- Upper mount and inlet seal of a suction motor in a dust-emptying tower.
- Datum: the motor's flat top face, on its axis; heights count upward.
- Motor: 108 mm across, with a 5 mm radius at its top edge. The top is flat out to radius 49; the air inlet is inside radius 18. It weighs 1.1 kg and turns at 30,000 rpm.
- Round it: a rigid pot with a bore of 115.4 mm at −10, widening to 116 mm at +7. About 80° of it is open, at the rear.
- Over it: the flat underside of the dust chamber at +7. Its air grille is 62 mm across.
- Suction reaches 0.2 bar when the duct is blocked. None may leak past from the pot, where the exhaust is.
- Warm, dusty air.
- 60,000 pieces a year.

One ring can do both jobs: hold the motor's head softly in the pot, and part suction from exhaust. EPDM stands warm air and stays elastic. It is pressed in a simple two-part mould, as the ring is fully round.

The skirt grips the motor's side from 10 mm below its top. It is 4.8 mm thick, while motor and pot leave only 3.7 mm between them, so it is squeezed by about a fifth. That holds the motor without hard contact; how far it shifts toward the pot's open side is to be tested.

A 3 mm flange lies on the motor's top. From it rises a lip, about 2 mm wide at its crest, between radius 44 and 47. It passes well outside the 62 mm grille. Free, it reaches 7.9 mm, but the chamber is at 7. The 0.9 mm of squeeze seals the inlet and also holds the motor down. The inner corner has a 4 mm radius to follow the motor's edge.

The model, in CadQuery:

```python
"""Motor ring. Here z counts from the floor under the tower: the motor's top face lies at z = 198, and the dust chamber's underside at CHAMBER_Z."""

import cadquery as cq

CHAMBER_Z = 205

# The profile in (r, z)
profile = (
    cq.Sketch()
    .polygon(
        [
            (44, 198),
            (52.8, 198),
            (52.8, 188),
            (57.6, 188),
            (57.8, 201),
            (47, 201),
            (46.6, CHAMBER_Z + 0.9),
            (44.4, CHAMBER_Z + 0.9),
            (44, 198),
        ]
    )
    .vertices(cq.selectors.NearestToPointSelector((52.8, 198, 0)))
    .fillet(4)
    .reset()
    .vertices(cq.selectors.NearestToPointSelector((57.8, 201, 0)))
    .fillet(2)
    .reset()
)

seal = cq.Workplane("XZ").placeSketch(profile).revolve(360, (0, 0, 0), (0, 1, 0))

result = seal
```
